Each flank of a low driverless carrier is one upright frame plate. We need 80 a year, left and right together. Datum: y rearward from the vehicle's middle, z up from the floor.
- Room: y ±798, z 28 to 328.
- Front rocker's bearing housing: 52 mm pilot at (−505, 80), four M6 on 68 mm at 45°, up to 3.5 kN.
- A 25 mm wheel axle at (600, 75) is reamed for, and driven out, from outside.
- The deck's 3 mm lip comes down at y −584 to −581, as low as z 283.
- Hands reach fuses and lift screws through a hatch, 500 × 110, centred at (75, 150), on the left.
- M5 for skins, panels and hood: z 309 at y ±145, ±435, ±725, ±780, −757, −647; (±600, 233), (±240, 58), (±780, 71), (±780, 85).
- M5 for the hatch: y −215 and 365, at z 100 and 200.
- Indoors, wet floors.

One flat pattern can serve both flanks, because every feature goes straight through. So I cut 5 mm S235 plate by laser, 1,590 long and 294 high, and give the right side the hatch opening too.

The rocker's housing sits in a 52.3 mm hole. The 0.3 mm of play lets a turned pilot enter a laser-cut edge. At 3.5 kN the edge bears 3500 / (52 × 5) = 13 MPa, so it needs no thickening.

The hatch opening is 500 wide and runs from z 95 to 265. That leaves 65 mm of plate below it and 59 mm above. An 11 mm slot from the top edge down to z 280 passes the deck's lip with 4 mm on each side and 3 mm below. A 32 mm hole gives the reamer and a drift their way to the axle.

The holes are tapped after welding, so the heat can't spoil their threads, and the plate is powder-coated with the frame.

The part in CadQuery (millimetres):

```python
"""Side member. Drawn as (y, z)."""

from math import cos, radians, sin
import cadquery as cq

BODY_L = 1600
CLEARANCE = 30
PANEL_T = 2
PANEL_TOP = 326
WALL_T = 5
EDGE_BREAK = 0.3  # on the open cut edges of sheets that are too large to tumble
PILOT_PLAY = 0.3  # of a turned pilot in a laser-cut hole
FRAME_TOP = 324
IN_Y = BODY_L / 2 - PANEL_T - WALL_T
FACE = -BODY_L / 2
TOP_SCREW_Z = 309
SKIN_SCREWS = [*[(y, TOP_SCREW_Z) for y in range(-725, 726, 290)], (-600, 233), (600, 233), (-240, 58), (240, 58)]
RETURN_SCREW_Y, RETURN_SCREW_Z = BODY_L / 2 - 20, (71, 85, TOP_SCREW_Z)
HATCH_Z = 150
HATCH_OPENING = (500, 110)
HATCH_SCREWS = [(y, z) for y in (-290, 290) for z in (-50, 50)]
STROKE, LIFT_HIGH = 90, 22
LIFT_LOW = LIFT_HIGH - STROKE  # the cones then pass 21 mm under a standing cart
LIFT_Y = 75  # middle of the cart
HOOD_GAP = 10
HOOD_TOP = 380
HOOD_L = 222
HOOD_Y = FACE - HOOD_GAP + HOOD_L / 2
DECK_GAP, DECK_H, DECK_T, DECK_LIP = 4, 24, 3, 50  # the gap to the hood is too narrow for a finger, and the lip keeps it so over the whole stroke
DECK_TOP, DECK_FRONT = HOOD_TOP + DECK_H, HOOD_Y + HOOD_L / 2 + DECK_GAP
HOOD_SCREW_AT = (180, -702)
CARRIER_SCREWS = (-55, 55)
OVERRUN = 3
LIFT_STOPS = (LIFT_LOW - OVERRUN, LIFT_HIGH + OVERRUN)
HOUSING_D = 52
PIVOT_Y = -505
PIVOT_Z = 80
PIVOT_PCD = 68
LOAD_Y = 600
LOAD_D = 150
AXLE_ACCESS = 32  # in the side members, for the reamer and a drift


def circle_of(pcd, count, start=0):
    return [(pcd / 2 * cos(radians(start + 360 * k / count)), pcd / 2 * sin(radians(start + 360 * k / count))) for k in range(count)]


def about(centre, points):
    return [(centre[0] + x, centre[1] + y) for x, y in points]


def window(at, size, corner=3):
    return cq.Workplane("XY").center(*at).rect(*size).extrude(WALL_T).edges("|Z").fillet(corner)


def lip_notch():
    """Where the deck's front lip comes down through a side member or a skin."""
    depth = PANEL_TOP - (DECK_TOP - DECK_LIP + LIFT_STOPS[0]) + 3
    return window((DECK_FRONT + DECK_T / 2, PANEL_TOP), (DECK_T + 2 * DECK_GAP, 2 * depth))


screws = SKIN_SCREWS + [(s * RETURN_SCREW_Y, z) for s in (-1, 1) for z in RETURN_SCREW_Z]
screws += about((LIFT_Y, HATCH_Z), HATCH_SCREWS) + [(HOOD_SCREW_AT[1] + y, TOP_SCREW_Z) for y in CARRIER_SCREWS]

result = (
    cq.Workplane("XY")
    .pushPoints([(0, (CLEARANCE + FRAME_TOP) / 2)])
    .rect(2 * IN_Y + 4, FRAME_TOP - CLEARANCE)
    .extrude(WALL_T)
    .cut(window((LIFT_Y, HATCH_Z + 30), (HATCH_OPENING[0], HATCH_OPENING[1] + 60), 20))
    .cut(lip_notch())
    .pushPoints([(PIVOT_Y, PIVOT_Z)])
    .circle((HOUSING_D + PILOT_PLAY) / 2)
    .cutBlind(WALL_T)
    .pushPoints(about((PIVOT_Y, PIVOT_Z), circle_of(PIVOT_PCD, 4, 45)))
    .circle(6 / 2)
    .cutBlind(WALL_T)
    .pushPoints([(LOAD_Y, LOAD_D / 2)])
    .circle(AXLE_ACCESS / 2)
    .cutBlind(WALL_T)
    .pushPoints(screws)
    .circle(5 / 2)
    .cutBlind(WALL_T)
    .faces("|Z")
    .edges()
    .chamfer(EDGE_BREAK)
)
```
